In this holding brake a disc turns with the motor shaft and is gripped between a fixed plate and a moving armature. Design the disc. Zero is the fixed plate's rubbing face; plus is toward the armature.

- Posts hold the fixed plate 7.04 mm from the magnet. The armature is 3.3 thick, and the new air gap must be 0.24.
- Posts keep clear: nothing beyond radius 25.2.
- The fixed plate has a 35 mm bore.
- Steel hub on the shaft, from −11.46 to 2.54: 14 teeth, root 24, tip 27. A tooth fills 62% of the pitch at its root and 34% at its tip, with corners of 0.6; the last 2 mm at the plus end are pointed. The disc must slide on it. In assembly the hub enters from the minus side, and its teeth must find their gaps.

The grip is 126 N, and at least 1.2 N m must hold. It may reach 150 °C. One per motor, 6000 a year.

7.04 − 3.3 − 0.24 leaves 3.5 mm for the disc. The rubbing rings run from 41 to 49.5, as far out as the posts allow, for a mean radius of 22.7. Holding 1.2 N m on two faces then needs a friction of 0.21. A filled phenolic compound gives 0.25 at least, hence 1.43 N m.

Teeth in a 3.5 mm disc alone would be short, so a collar, 32.5 across, reaches through the plate's bore to −11.46. Full teeth overlap over about 10 mm.

Disc, collar and teeth are one hot pressing, so no joint carries the torque. The bore has 0.16 of radial play and opens toward the collar's mouth, as draft. The last 2 mm flare to pointed teeth, which find the hub's points. Inside the rings both faces lie 0.4 lower, so only the rings are faced to thickness.

The part in CadQuery (millimetres):

```python
"""Friction disc. One pressing with its collar; it is faced on both rings, which take the stock."""

import math
import cadquery as cq

CAST_R = 1
LEAD = 0.5  # lead-in chamfers
BRACKET_Z = 117
BRAKE_SEAT = -3
BRAKE_L = 28
BRAKE_GAP = 0.24
ARMATURE_T = 3.3
DISC_D, DISC_T, FRICTION_BORE, DISC_RELIEF, DISC_COLLAR_D = 49.5, 3.5, 41, 0.4, 32.5
SPLINES = 14
SPLINE_ROOT = 24
SPLINE_TIP = 27
SPLINE_PLAY = 0.16
SPLINE_DRAFT = 1.4
BRAKE_HUB_Z = 67.5
TOOTH_NOSE = 2
BRAKE_Z = BRACKET_Z + BRAKE_SEAT - BRAKE_L
ARMATURE_Z = BRAKE_Z - BRAKE_GAP - ARMATURE_T
DISC_Z = ARMATURE_Z - DISC_T
DISC_COLLAR_L = DISC_Z - BRAKE_HUB_Z


def polar(r, angle):
    return r * math.cos(math.radians(angle)), r * math.sin(math.radians(angle))


def lean(height, angle):
    return height * math.tan(math.radians(angle))


FULL_TOOTH = (0.31, 0.17)
OPEN_TOOTH = (0.455, 0.4)


def serration(play=0.0, shares=FULL_TOOTH, corner=0.6, z=0.0):
    """The hub's outline; with play, that of the disc's bore."""
    pitch, root, tip, (foot, top) = 360 / SPLINES, SPLINE_ROOT / 2 + play, SPLINE_TIP / 2 + play, shares
    points = [
        cq.Vector(*polar(r, pitch * (k + share)), z)
        for k in range(SPLINES)
        for r, share in ((root, -foot), (tip, -top), (tip, top), (root, foot))
    ]
    outline = cq.Wire.makePolygon(points, close=True)
    return outline.fillet2D(corner, outline.Vertices())


def disc_bore():
    """It widens toward the mouth, for draft and as a funnel for the hub."""
    throat = TOOTH_NOSE - DISC_COLLAR_L
    play = SPLINE_PLAY + lean(DISC_T - throat, SPLINE_DRAFT)
    return cq.Solid.makeLoft(
        [
            serration(play + LEAD, OPEN_TOOTH, 0.25, -DISC_COLLAR_L),
            serration(play, z=throat),
            serration(SPLINE_PLAY, z=DISC_T),
        ],
        True,
    )


stock = 0.0

rim, ring, collar, web = DISC_D / 2, FRICTION_BORE / 2, DISC_COLLAR_D / 2, DISC_T - DISC_RELIEF
collar_root = collar + lean(DISC_COLLAR_L + DISC_RELIEF, 1)

disc = (
    cq.Workplane("XZ")
    .polyline([
        (0, -DISC_COLLAR_L), (collar, -DISC_COLLAR_L), (collar_root, DISC_RELIEF),
        (ring - DISC_RELIEF, DISC_RELIEF), (ring + stock, -stock), (rim - lean(DISC_T + stock, 1), -stock), (rim + lean(stock, 1), DISC_T + stock),
        (ring + stock, DISC_T + stock), (ring - DISC_RELIEF, web), (0, web),
    ])
    .close()
    .revolve(360, (0, 0, 0), (0, 1, 0))
    .edges("%CIRCLE")
    .filter(lambda e: abs(e.radius() - collar_root) < 1e-3)
    .fillet(CAST_R)
    .cut(cq.Workplane(obj=disc_bore()))
)

result = disc
```
